Inside an elbow drive, the thin steel cup of a strain wave gear is clamped to the output. This piece is the clamp's inner half, and it also supports the end of the motor's shaft. Zero is the gear cup's inner floor; up is toward the motor.
- Gear cup's floor: 1.5 mm thick, 23 mm boss, 11 mm bore. Below it the output has an 11 mm pilot, 1 mm deep.
- Six M3 screws come from below on a 17 mm circle. Three 2.5 mm dowels on 19 mm, midway between screws, must be held here.
- Shaft bearing 4 x 9 x 4 mm: upper face at +3.3, free to slide, on a spring washer that needs 0.6 mm and pushes with 10 N.
- A circlip turns at +4.1.
- Greased; ten a year.

The screws come from outside, so this piece has to be the nut. It is turned from stainless 303, which expands more nearly like the steel bearing than aluminium does.

A disc of 23 mm covers the gear's boss and stops at 3.7 mm, 0.4 mm under the circlip. It gives the six M3 threads their full thickness. The dowel holes are 2.48 mm for a press fit.

Below, a 10.98 mm spigot 2.3 mm long passes through the gear cup into the output's pilot, and centres one on the other. The bearing sits partly inside this spigot, which saves height: a 9 mm bore, 5 mm deep, holds bearing and spring washer and leaves a 1 mm floor. At the bearing's own 9.00 mm with no tolerance, a bore cut slightly under size would grip the bearing and stop it sliding. So it is bored to 9 H7, 9.000 to 9.015 mm, and drawn at 9.01 mm. The bore is cut first and the spigot then turned in a collet, to keep the shaft on the gear's axis.

The part in CadQuery (millimetres):

```python
"""Flexspline hub. Nut plate of the flexspline, which is the gear cup: it centres that on the output and carries the rotor's pilot bearing.
The brief's zero, the gear cup's inner floor, is at z = -31.3 here (Z_FLEX_FACE); up is the same."""

import cadquery as cq

LEAD_IN = 0.3
PEG_SEAT = 2.48
GEAR_SCREWS = 6
GEAR_L = 11
FLEX_BOSS_D, FLEX_BOSS_T, FLEX_BORE, FLEX_PCD = 23, 1.5, 11, 17
Z_GEAR = -21.8
Z_OUTPUT = Z_GEAR - GEAR_L
FLEX_PINS = 3
FLEX_PIN_PCD = 19
PILOT_BEARING_D = 9
PILOT_SEAT_D = PILOT_BEARING_D + 0.01  # bored to 9 H7, 9.000 to 9.015, so that the bearing slides
PILOT_B = 4
Z_PILOT = -28
WAVE_H = 0.6
Z_NUT, Z_SPIGOT = -27.6, -33.6  # top and bottom of the flexspline hub
FLEX_SPIGOT_D, Z_FLEX_FACE, Z_PILOT_FLOOR = FLEX_BORE - 0.02, Z_OUTPUT + FLEX_BOSS_T, Z_PILOT - PILOT_B - WAVE_H


def turned(*corners):
    """A solid of revolution about z, from the corners (diameter, z) of its section."""
    return cq.Workplane("XZ").polyline([(d / 2, z) for d, z in corners]).close().revolve(360, (0, 0, 0), (0, 1, 0))


hub = turned((0, Z_PILOT_FLOOR), (PILOT_SEAT_D, Z_PILOT_FLOOR), (PILOT_SEAT_D, Z_NUT - LEAD_IN), (PILOT_SEAT_D + 2 * LEAD_IN, Z_NUT), (FLEX_BOSS_D - 2 * LEAD_IN, Z_NUT), (FLEX_BOSS_D, Z_NUT - LEAD_IN),
             (FLEX_BOSS_D, Z_FLEX_FACE), (FLEX_SPIGOT_D, Z_FLEX_FACE), (FLEX_SPIGOT_D, Z_SPIGOT + LEAD_IN), (FLEX_SPIGOT_D - 2 * LEAD_IN, Z_SPIGOT), (0, Z_SPIGOT))

result = (
    hub.copyWorkplane(cq.Workplane("XY", origin=(0, 0, Z_NUT)))
    .polarArray(FLEX_PCD / 2, 0, 360, GEAR_SCREWS)
    .hole(3)
    .polarArray(FLEX_PIN_PCD / 2, 180 / GEAR_SCREWS, 360, FLEX_PINS)
    .hole(PEG_SEAT)
)
```
